Background: a rover's reserve battery rides in the open on its flank. This part is the battery's housing between two end caps, which carry it.

- Battery: a stick 23.6 mm in diameter and 151 mm long, 135 g, slid in from one end.
- The caps' rims face each other 136 mm apart. Each cap has a round socket, 26.3 mm across and 10 mm deep; its outside is 28.6 mm across.
- A foam ring 3 mm thick lies on each socket's floor. It should be squeezed to 2 mm by this part's end, to seal it and hold the battery.
- The caps are fixed to the frame, so this part must be trapped endways without fasteners of its own.
- Knocks from stones, strong sun, showers.
- Quantity: one.

Stones and sun fall straight on the battery's housing, so I make it of aluminium, turned from 6061-T6 and left bare.

A 24 mm bore lets the 23.6 mm stick slide in. The body is 28 mm across, a 2 mm wall that shrugs off knocks and sits almost level with the caps.

At each end the outside steps down to a spigot 26 mm across and 8 mm long. The two shoulders are 136 mm apart and meet the caps' rims, so the fixed caps trap the tube with no screw of its own. In a 10 mm socket, an 8 mm spigot leaves 2 mm for the foam, as asked.

Over the spigots the tube is 152 mm long, 1 mm more than the battery, so the foam holds the stick without crushing it. Two shallow grooves, 3 mm wide and 0.4 mm deep, run round the body.

CAD program (CadQuery, mm):

```python
"""Silver tube."""

import cadquery as cq

TUBE_D = 28
TUBE_BORE = 24
TUBE_SPAN = (48, 184)
TUBE_SPIGOT = (26, 8)
TUBE_BANDS = (39, 93)

TUBE_L = TUBE_SPAN[1] - TUBE_SPAN[0]
TUBE_BAND = (TUBE_D - 0.8, 3)


def make_silver_tube():
    body = cq.Workplane("XY").circle(TUBE_D / 2).extrude(TUBE_L)
    tube = (
        cq.Workplane("XY", origin=(0, 0, -TUBE_SPIGOT[1]))
        .circle(TUBE_SPIGOT[0] / 2)
        .extrude(TUBE_L + 2 * TUBE_SPIGOT[1])
        .faces("<Z or >Z")
        .edges()
        .chamfer(0.3)
        .union(body)
    )
    for z in TUBE_BANDS:
        band = (
            cq.Workplane("XY", origin=(0, 0, z))
            .circle(TUBE_D)
            .circle(TUBE_BAND[0] / 2)
            .extrude(TUBE_BAND[1])
        )
        tube = tube.cut(band)
    return tube.faces(">Z").workplane(origin=(0, 0, 0)).hole(TUBE_BORE)


result = make_silver_tube()
```
